- Duct and motor mount of a 12 V fan tray. Datum: the inlet face and the axis; z runs with the air.
- Clamped between two steel plates 28 mm apart by four M3 screws on a 32 mm square; 40 mm square outside.
- Impeller: five blades, 36.2 mm across the tips, from z = 3 to 16.5; its hub, 21.8 mm across, ends at 18.5. It turns at 22,000 rpm (367 Hz), and the mount must not resonate there.
- Motor: held only by its knurled tube, 8 mm across, which ends at z = 26.6. Its driver board, 18 mm across, ends at z = 21. Four 1.1 mm leads leave rearward, 7.3 mm below the axis.
- Two more 1.1 mm leads must cross from front to back, 11.2 mm right of the axis and 17.85 mm below it, out of the blades' reach.
- Air to 45 °C; UL 94 V-0.
- 50,000 a year.

Duct, vanes and motor mount belong in one moulding, which keeps the motor true to the bore. PBT-GF30 V0 is stiff and meets the fire rating.

The bore narrows from 37.4 mm near the inlet to 37 mm at the vanes, which is mould draft, and leaves the blades 0.43 to 0.59 mm. Seven vanes carry the motor's base and straighten the flow. Seven against five blades means that no two blades pass a vane at once. They sweep only 13°, so the mould's halves part along them.

The motor's socket is 7.92 mm across, a press fit of 0.08 mm, with a 1.8 mm wall. Six ribs tie it to the base's rim for stiffness; its resonance still has to be tested.

The two crossing leads get a closed tunnel, 3 x 1.9 mm, in the corner, and the motor's leads a slot in the base. Four slides form pockets in the outside, so that the corners don't become thick lumps that sink and warp.

The part in CadQuery (millimetres):

```python
"""Fan frame. Seen from the inlet, x points right and y points down."""

import math
import cadquery as cq

M3_CLEAR = 3.4
FAN, FAN_L, FAN_R, FAN_HOLES = 40, 28, 3.5, 32
POCKET_W, POCKET_FROM, POCKET_TO = 32, 4.7, 24.6
DUCT_R, DUCT_FLATS, FLARE_R, FLARE_L = 20.4, 39.2, 22, 3.8
BORE_R, MOUTH_R, MOUTH_L = 18.5, 19, 2
HUB_R, HUB_WALL, BOSS_WALL = 10.9, 1.4, 1.8
VANES, VANE_W, VANE_ROWS = 7, (1, 1.1), [(19.5, 0), (23.75, -9), (FAN_L, -13)]  # (z, degrees)
RIBS, RIB_W = 6, 1.1  # brace the motor's socket, so that it rings well above the running speed
TUBE_R = 4
SEAT_Z = 21.5
PRESS = 0.08  # on the diameter: of the motor's tube in its socket
LEAD_WINDOW = (5.6, 2)
LEAD_WINDOW_Y = 7.3
TUNNEL_AT, TUNNEL, TUNNEL_WALL = (11.2, 17.85), (3, 1.9), 1.2  # a closed way through the frame for the two crossing leads
CORE_AT, CORE_D, CORE_L = (17.5, 12), 1.8, 3.2  # hollows in the inlet flange
DRAFT, HUB_DRAFT = 0.6, 1.5


def turned(*outline):
    """A solid of revolution about z, from (radius, z) corners."""
    return cq.Workplane("XZ").polyline(outline).close().revolve(360, (0, 0, 0), (0, 1, 0))


def blade(rows, widths, tip):
    """A cambered blade: a radial section, turned further at each height."""
    root = HUB_R - HUB_WALL / 2
    inner, outer = widths
    section = cq.Wire.makePolygon(
        [(root, -inner / 2, 0), (tip, -outer / 2, 0), (tip, outer / 2, 0), (root, inner / 2, 0)], close=True
    )
    sections = [section.moved(cq.Location((0, 0, z), (0, 0, 1), angle)) for z, angle in rows]
    return cq.Workplane(obj=cq.Solid.makeLoft(sections))


def slope(length, draft=DRAFT):
    return length * math.tan(math.radians(draft))


def hollows():
    """Beside each screw hole, but for the place where the tunnel runs."""
    places = [(a * u, b * v) for u, v in (CORE_AT, CORE_AT[::-1]) for a in (-1, 1) for b in (-1, 1)]
    return [at for at in places if math.dist(at, TUNNEL_AT) > TUNNEL[0]]


def spun(solid, angle):
    """The solid, turned about z."""
    return solid.rotate((0, 0, 0), (0, 0, 1), angle)


vane_z, floor, inside, seat = VANE_ROWS[0][0], FAN_L - HUB_WALL, HUB_R - HUB_WALL, TUBE_R - PRESS / 2
duct = turned(
    (0, POCKET_FROM), (DUCT_R, POCKET_FROM), (DUCT_R, POCKET_TO - FLARE_L), (FLARE_R, POCKET_TO), (0, POCKET_TO)
).intersect(cq.Workplane("XY").box(DUCT_FLATS, DUCT_FLATS, FAN_L, centered=(True, True, False)))
bore = turned((0, 0), (MOUTH_R, 0), (BORE_R + slope(vane_z), MOUTH_L), (BORE_R, vane_z), (BORE_R, FAN_L), (0, FAN_L))
hole = turned((0, 0), (M3_CLEAR / 2 + slope(FAN_L / 2), 0), (M3_CLEAR / 2, FAN_L / 2), (M3_CLEAR / 2 + slope(FAN_L / 2), FAN_L), (0, FAN_L))
core = turned((0, 0), (CORE_D / 2, 0), (CORE_D / 2 - slope(CORE_L, HUB_DRAFT), CORE_L), (0, CORE_L))
base = turned((0, FAN_L), (0, floor), (seat, floor), (seat, SEAT_Z + 0.5), (seat + 0.3, SEAT_Z), (seat + BOSS_WALL, SEAT_Z), (seat + BOSS_WALL + slope(floor - SEAT_Z), floor),
              (inside - slope(floor - vane_z), floor), (inside, vane_z), (HUB_R, vane_z), (HUB_R, FAN_L))

deep = 6
pocket = (
    cq.Workplane("XZ", origin=(0, -FAN / 2, (POCKET_FROM + POCKET_TO) / 2))
    .rect(POCKET_W, POCKET_TO - POCKET_FROM)
    .workplane(offset=-deep)
    .rect(POCKET_W - 2 * deep, POCKET_TO - POCKET_FROM - 2 * slope(deep))
    .loft()
    .cut(duct)
)

# the underside's pocket ends short of the tunnel
conduit_x = TUNNEL_AT[0] - TUNNEL[0] / 2 - TUNNEL_WALL
conduit = (
    cq.Workplane("XY")
    .polyline([(conduit_x, FAN / 2), (FAN / 2, FAN / 2), (FAN / 2, FAN / 4), (conduit_x - slope(FAN / 4, HUB_DRAFT), FAN / 4)])
    .close()
    .extrude(FAN_L)
)

waist = slope(FAN_L)
tunnel = (
    cq.Workplane("XY", origin=(*TUNNEL_AT, 0))
    .slot2D(*TUNNEL)
    .workplane(offset=FAN_L / 2)
    .slot2D(TUNNEL[0] - waist, TUNNEL[1] - waist)
    .workplane(offset=FAN_L / 2)
    .slot2D(*TUNNEL)
    .loft(ruled=True)
)

rib = (
    cq.Workplane("YZ", origin=(seat + HUB_WALL / 2, 0, 0))
    .polyline([
        (-RIB_W / 2, floor),
        (RIB_W / 2, floor),
        (RIB_W / 2 - slope(floor - SEAT_Z), SEAT_Z),
        (-RIB_W / 2 + slope(floor - SEAT_Z), SEAT_Z),
    ])
    .close()
    .extrude(inside - seat)
)
vane = blade(VANE_ROWS, VANE_W, MOUTH_R)
window = cq.Workplane("XY", origin=(0, LEAD_WINDOW_Y, 0)).slot2D(*LEAD_WINDOW).extrude(FAN_L)

frame = cq.Workplane("XY").box(FAN, FAN, FAN_L, centered=(True, True, False)).edges("|Z").fillet(FAN_R)
for x in (-FAN_HOLES / 2, FAN_HOLES / 2):
    for y in (-FAN_HOLES / 2, FAN_HOLES / 2):
        frame = frame.cut(hole.translate((x, y, 0)))
for x, y in hollows():
    frame = frame.cut(core.translate((x, y, 0)))
for angle in (-90, 0, 90):
    frame = frame.cut(spun(pocket, angle))
frame = frame.cut(spun(pocket, 180).cut(conduit))
frame = frame.cut(tunnel).cut(bore).union(base)
for i in range(RIBS):
    frame = frame.union(spun(rib, i * 360 / RIBS))
for i in range(VANES):
    frame = frame.union(spun(vane, i * 360 / VANES))
frame = frame.cut(window)

result = frame
```
